A low-voltage bushing is clamped through a steel tank cover by one stem: an outer porcelain above, an inner one below. This part keeps the inner porcelain off the steel.

- Cover hole: 45 mm. The outer porcelain's spigot, 43 mm in diameter, passes through it and can centre the part.
- The inner porcelain's upper face is 72 mm outside and 45 mm inside. When tightened, it stands 3.2 mm under the cover.
- The same clamping force squeezes the weather seal above the cover: a nitrile ring, 74 x 43 mm, from 4 to 3.2 mm. This part must yield about as much under that force, or one of the two is squeezed wrongly.
- It need not seal.
- Nitrogen and oil vapour, −25 to about 100 °C.
- Yearly need: 1,500, three to a transformer.

Porcelain pulled straight onto steel would bear on a few high spots and could crack, so a soft ring goes between. It lies in series with the weather seal and takes the same force. I therefore match that seal: nitrile rubber, 4 mm thick, squeezed by the same 0.8 mm, or 20%.

The outside is 72 mm, as wide as the porcelain's face. Both rings press on the cover only outside its 45 mm hole. There the packing has 2,480 mm² and the seal 2,710 mm², less than a tenth more. A much narrower ring would flatten first and let the inner porcelain rise too far.

The 43 mm bore fits the spigot, which holds the ring central while the stem is tightened.

Nitrile also stands the oil vapour. A flat ring needs no mould: it is cut from sheet on a steel-rule die.

The model, in OpenSCAD:

```openscad
// LV packing. Cushions the inner porcelain against the cover; it is as stiff as the seat seal, whose force it bears.

$fn = 96;

SEAT_T = 4;

// 1 kV / 630 A
hole = 45;
shed = 72;

outside = shed;
bore = hole - 2;
height = SEAT_T;
eps = 0.01;

difference() {
    cylinder(d = outside, h = height);
    translate([0, 0, -eps])
        cylinder(d = bore, h = height + 2 * eps);
}
```
